The top of an extending table slides 730 mm over its frame, and runs 4 mm past the closed position. A sprung 8 mm pin on the frame points up at its wooden underside, on the centre line. We need a track for the pin that also locks the top when closed. Annual need: 300.

Distances along the top are from its outer end. The pin stands at 66 mm closed, 62 mm in overrun and 796 mm fully out. Its tip is 7 mm below the underside when pulled back, and can rise 1 mm into a relief in the wood.

The frame's top edge is 8 mm below the underside. On it stand two guide blocks, 30.6 mm apart, which should steer the top sideways through this part. They lie at 2 to 18 mm closed and at 732 to 748 mm fully out.

The closed top may be pulled with 200 N. The pin rubs along the track every week for ten years.

A pin rubbing weekly would wear a groove in wood, so the track is steel: bright drawn flat bar 30 x 5 mm in S235, sawn, drilled in a jig and zinc plated.

The 30 mm width runs between the guide blocks with 0.3 mm a side. Hot-rolled bar may be 0.75 mm too wide, and would jam there. The 5 mm thickness leaves 2 mm over the withdrawn pin and 3 mm over the frame. A 200 N pull bears on 8 x 5 mm, or 5 N/mm².

The strip is 810 mm long, from 5 to 815 mm along the top. It stays between the blocks at both ends of travel, and fully out it still reaches 15 mm past the pin.

The sawn outer end lies only 5 mm in from where hands pull the top, and sharp corners there could cut them. So its two corners are rounded to 2 mm, and the edges of the strip's upper and lower faces are broken by 0.5 mm, before plating. Even in overrun, 7 mm of straight side stays between the guide blocks.

One 9 mm hole at 66 mm takes the pin with 1 mm of play. The overrun lets the pin pass right under it, so it always drops in.

Six countersunk screws sit in pairs, 9 mm off centre. Their 7 mm heads stay 1.5 mm clear of the pin's path.

The part in CadQuery (millimetres):

```python
"""Lock strip.

The origin is the strip's middle, 410 mm from the top's outer end, which lies toward -x.
The underside, where the pin rubs, is on z = 0. LOCK_X and STRIP_X count from the top's middle.
"""

import cadquery as cq

LENGTH = 1400
APRON_T = 20
SMALL_CLEAR = 3.8
SMALL_SINK = 7
STRIP_L, STRIP_W, STRIP_T, STRIP_X = 810, 30, 5, -290
STRIP_SCREWS = [(x, y) for x in (-380, 0, 380) for y in (-9, 9)]
LOCK_REACH = 46
LOCK_X = -LENGTH / 2 + APRON_T + LOCK_REACH
LOCK_HOLE = 9
END_R, EDGE_BREAK = 2, 0.5  # for hands: the outer end's corners, and the edges of both faces

strip = (
    cq.Workplane("XY")
    .box(STRIP_L, STRIP_W, STRIP_T, centered=(True, True, False))
    .edges("|Z and <X").fillet(END_R)
    .faces("|Z").edges().chamfer(EDGE_BREAK)
    .faces("<Z").workplane(origin=(0, 0, 0))
    .pushPoints(STRIP_SCREWS)
    .cskHole(SMALL_CLEAR, SMALL_SINK, 90)
    .faces("<Z").workplane(origin=(0, 0, 0))
    .pushPoints([(LOCK_X - STRIP_X, 0)])
    .hole(LOCK_HOLE)
)

result = strip
```
